Between a quadcopter's body and each folding joint runs a short piece that carries the whole arm. Radii are from the body's centre.

- Two clamps, each 8 mm wide, at 150 and 178.
- A root block that grips from 185.5 to 259, with a locking screw on top at 232.
- The joint's sleeve from 273, whose seat ends at 331, with locking screws on both sides at 285 and 320.

All bores are 45.1 mm. The locking screws have a dog of 1.5 mm diameter, 0.8 mm long, and must stop the piece from turning or sliding if a clamp slackens. Proof load is 531 N upward at radius 810. Motor leads pass through the middle. A damaged one has to come out with hand tools. 800 a year.

The clamps want a round 45 mm outside and the leads want a hollow inside, so this is a tube. Roll-wrapped carbon-epoxy is bought ground to +0/−0.06 mm, which suits the 45.1 mm bores. It only needs sawing and drilling.

It runs from radius 144, just inside the first clamp, to the end of the joint's seat at 331: 187 mm.

The free section between root block and joint is the worst loaded. At radius 259 the moment is 531 × 0.551 = 293 N m. A 2 mm wall has a modulus of 2781 mm³, so the stress is 105 MPa; 1.5 mm would give 136. The thicker wall costs little weight on so short a piece.

Five holes of 1.6 mm take the dogs of the locking screws: one on top and two on each side. The screws' shoulders seat on the tube around them. All five lie inside the sleeves, away from the free section.

CAD program (build123d, mm):

```python
"""Stub. Origin on its axis at the inner end, which is at radius 144; x runs outward along the arm, z up."""

from build123d import *

KEY_HOLE = 1.6
EAR_R = 227
FACE_R = 350
STUB_FROM = 144
ARM_D = 45
STUB_WALL = 2
ROOT_KEY = 5
FIXED_WALL = 19
FIXED_KEYS = (-65, -30)
STUB_LEN = FACE_R - FIXED_WALL - STUB_FROM
SIDES = (-1, 1)
HIGH = (Align.CENTER, Align.CENTER, Align.MAX)


def facing(point, way):
    """The place at a point whose z points that way: out of a hole, or toward a screw's head."""
    return Plane(origin=point, z_dir=way).location


def drilled(places, d, depth):
    with Locations(*places):
        Cylinder(d / 2, depth, align=HIGH, mode=Mode.SUBTRACT)


def plain_tube(d, bore, length):
    """Along x from 0."""
    with BuildSketch(Plane.YZ) as ring:
        Circle(d / 2)
        Circle(bore / 2, mode=Mode.SUBTRACT)
    extrude(ring.sketch, amount=length)


STUB_KEYS = [((FACE_R + x - STUB_FROM, s * ARM_D / 2, 0), (0, s, 0)) for x in FIXED_KEYS for s in SIDES] + [((EAR_R + ROOT_KEY - STUB_FROM, 0, ARM_D / 2), (0, 0, 1))]
d = ARM_D
wall = STUB_WALL
length = STUB_LEN
keys = STUB_KEYS
hole = KEY_HOLE

with BuildPart() as part:
    plain_tube(d, d - 2 * wall, length)
    drilled([facing(*key) for key in keys], hole, 2 * wall)

result = part.part
```
